- Holds the solder spool on a robot's wire feeder. The spool must turn freely as wire is drawn off, and be changed in a minute.
- The spool has a 12.3 mm bore, a 54 mm rim and 28 mm width, and weighs 170 g full. Spools up to 45 mm wide should fit too.
- It stands out level from an upright bracket, 3 mm thick, with a 5.5 mm hole. The rim must not rub on the bracket.
- A sliding collar, 12 mm bore and 24 mm long, with a set screw, keeps the spool on.
- 300 machines a year, one in each.
- Somebody will lean on the free end: allow 50 N.

A plain turned pin does this. The spool's bore serves as the bearing, and an 11.94 mm shaft leaves it 0.36 mm of play, enough for a light spool that turns slowly.

The foot is 17 mm in diameter and 8 mm long. It keeps the rim off the bracket and gives a broad seat, and one M5 screw from behind holds it. The screw's thread runs on past the foot and leaves the shaft a section modulus of 162 mm³ there. With 50 N on the end, the shaft's stress beside the foot is 50 × 78 / 162 = 24 MPa, low for 6061.

The length is 86 mm. Behind the foot and under a 24 mm collar that leaves 54 mm, so wide spools fit and the collar simply moves out. The end has a 1 mm chamfer to guide the spool on.

A slender bar would bend away from the tool, so it is turned against the tailstock, which uses the hole in the free end. In a plain 5 mm bore the centre would ride on the sharp edge, so the hole has a 60° countersink, 7 mm across at the face, which gives it a seat 1.7 mm deep. Anodising gives the spool a hard surface to run on.

CAD program (CadQuery, mm):

```python
"""Spool spindle."""

import cadquery as cq

PITCH = {3: 0.5, 4: 0.7, 5: 0.8, 6: 1, 8: 1.25}
SPINDLE_D = 12
SPINDLE_L = 86
SPINDLE_FOOT = 8
SPINDLE_HOLE = (5, 8)
CENTRE_MOUTH = 7  # of the 60° seat for the tailstock's centre


def tap(body, face, m, depth):
    """A blind tapped hole in the middle of a face, with its core drilled three pitches deeper."""
    return body.faces(face).workplane().cboreHole(m - PITCH[m], m, depth, depth + 3 * PITCH[m])


r = SPINDLE_D / 2 - 0.03
spindle = (
    cq.Workplane("XY")
    .circle(8.5)
    .extrude(SPINDLE_FOOT)
    .faces(">Z")
    .workplane()
    .circle(r)
    .extrude(SPINDLE_L - SPINDLE_FOOT)
    .faces(">Z")
    .edges()
    .chamfer(1)
)
spindle = tap(spindle, "<Z", 5, 11)
spindle = spindle.faces(">Z").workplane().cskHole(SPINDLE_HOLE[0], CENTRE_MOUTH, 60, SPINDLE_HOLE[1])

result = spindle
```
